A folding drone arm is held open by a thumb-operated lever on the arm, which hooks an 8 mm catch pin on the frame. From the lever's 6 mm pivot pin, X outward along the arm and Y toward the arm's axis, the catch pin stands at (−26, 6), parallel to the pivot. The lever works in a slot 16 mm wide, and the arm's surface lies at Y 7. A spring of 9 mm outside diameter at X 17 bears on the arm at Y 8.5 and pushes the thumb end outward; its other seat is at Y −9 when the latch is shut. A sideways push of 300 N at the motor puts 4.3 kN on the hook, which must not open under load. Mud and spray reach it; make 800 a year.

A pull on the hook must not turn the lever. Its holding face is therefore an arc of 30.73 mm radius about the pivot: the force passes through the pivot and has no lever to open it. The arc leaves 0.05 mm beyond the catch pin.

The neck under the catch is 7.6 mm deep and 15.6 mm wide. The 4.3 kN passes about 8 mm from its middle, which gives roughly 230 MPa of bending and 36 MPa of tension. That calls for 7075-T6, with a yield of about 500 MPa.

The profile is milled from plate, with rounded inner corners, then tumbled and anodised. The hook's nose slopes, so the catch pushes it aside as the arm swings open. A 10 mm pocket holds the spring. After 20° the thumb end meets the arm, which ends the stroke. The pivot hole is 6.2 mm; with that play the hook has about 0.15 mm to drop over the catch.

The model, in CadQuery:

```python
"""Latch lever. About its pin. The hook's face is an arc about the pin, so that the arm's pull can't open it."""

import math

import cadquery as cq

SLEEVE_D = 58
CATCH = (10, -30)
CATCH_D = 8
CATCH_PLAY = 0.05
LATCH_PIN = (36, -36)
LATCH_BORE = 6.2
LATCH_T = 15.6
LATCH_OPEN = 20
SPRING_AT = 53
SPRING_D = 9
SPRING_SEATS = (-27.5, -45)


def turned(point, angle):
    x, y = point
    c, s = math.cos(math.radians(angle)), math.sin(math.radians(angle))
    return x * c - y * s, x * s + y * c


catch = cq.Vector(*CATCH) - cq.Vector(*LATCH_PIN)
reach, barrel = catch.Length + CATCH_D / 2 + CATCH_PLAY, -SLEEVE_D / 2 - LATCH_PIN[1]
thumb = turned((35, barrel), -LATCH_OPEN)  # meets the sleeve when the latch is open
hook = [turned((reach, 0), angle) for angle in (160, 168.5, 177)]

side = cq.Sketch().arc(*hook)
for point in ((-20, hook[2][1]), (-13, barrel), (-10, barrel), (-4, 5), (4, 5), (12, -1.5), (26, -4), thumb, (thumb[0] + 9, -9), (thumb[0] + 7, -13),
              (12, -13), (-6, -6), (-35, -6), (-38, 0), (-35, 6)):
    side = side.segment(point)
side = side.close().assemble()
for (x, y), r in ((hook[2], 2.4), ((-20, hook[2][1]), 3.2), ((-4, 5), 3.2), ((12, -1.5), 6), ((26, -4), 6), ((-35, -6), 3), ((thumb[0] + 7, -13), 2), ((thumb[0] + 9, -9), 2), ((12, -13), 20), ((-6, -6), 20)):
    side = side.reset().vertices(cq.selectors.NearestToPointSelector((x, y, 0))).fillet(r)
side = side.reset()

lever = cq.Workplane("XY", origin=(0, 0, -LATCH_T / 2)).placeSketch(side).extrude(LATCH_T)

bore = cq.Workplane("XY", origin=(0, 0, -LATCH_T / 2)).circle(LATCH_BORE / 2).extrude(LATCH_T)
spring_seat = (
    cq.Workplane("XZ", origin=(SPRING_AT - LATCH_PIN[0], SPRING_SEATS[1] - LATCH_PIN[1], 0))
    .circle((SPRING_D + 1) / 2)
    .extrude(-12)
)

result = lever.cut(bore).cut(spring_seat)
```
